Between the cover and the flange of a buried cable-joint canister, this part keeps water out and 0.4 bar of air in, from -40 to +60 °C. The two flat faces are 154 mm across and stop 4.8 mm apart, because the cover lands on the end of the canister's tube, which is 114.3 mm outside and stands through the middle. Five M6 screws cross the gap on a 138 mm circle round the tube's axis, 72 degrees apart, and their threads are not sealed. The cover is only 4 mm thick and bows if the seal pushes back hard. Fitters reopen the joint 20 times, often with the canister lying down, so the part must find its own place. It may reach 175 mm across; 2,000 are needed a year.

The gap is fixed, so the free thickness sets the squeeze: 6 mm sheet closed to 4.8 mm gives 20%. Soft EPDM, 40 Shore A, suits the cold, the water and a thin cover. An even sheet needs only a steel-rule die, with no mould.

Between the screws the band is 12.5 mm wide, from a 130 mm bore to 155 mm outside. A narrow band keeps down the force that bows the cover. That bore alone would hang loose on the 114.3 mm tube, so a lobe of 11.5 mm radius surrounds each screw hole. The lobes end 0.35 mm from the tube and centre the part.

They also leave 8.3 mm of unbroken rubber inside each 6.4 mm hole, so water that creeps along a thread is still outside the seal. Blends of 10 mm radius join lobes and band without sharp notches.

The model, in FreeCAD:

```python
"""Gasket."""

import FreeCAD as App
import Part
from FreeCAD import Vector

GASKET_D, GASKET_T = 155, 6  # drawn at its free thickness
GASKET_BORE, GASKET_HOLE = 130, 6.4  # a narrow band keeps the cover from bowing
LOBE_R, LOBE_BLEND = 11.5, 10  # a lobe inside each hole centres the gasket on the tube's end
SCREWS, SCREW_PCD = 5, 138

ORIGIN, Z = Vector(0, 0, 0), Vector(0, 0, 1)


def at_screws(radius):
    cylinder = Part.makeCylinder(radius, GASKET_T, Vector(SCREW_PCD / 2, 0, 0))
    return [cylinder.rotated(ORIGIN, Z, 90 + i * 360 / SCREWS) for i in range(SCREWS)]


lobes = at_screws(LOBE_R)

# turned so that the cylinder's seam falls inside a lobe, leaving only the corners to blend
bore = Part.makeCylinder(GASKET_BORE / 2, GASKET_T).rotated(ORIGIN, Z, 90).cut(lobes)
corners = [e for e in bore.Edges if isinstance(e.Curve, Part.Line)]
bore = bore.makeFillet(LOBE_BLEND, corners)

result = Part.makeCylinder(GASKET_D / 2, GASKET_T).cut(bore).cut(at_screws(GASKET_HOLE / 2))
Part.show(result)
```
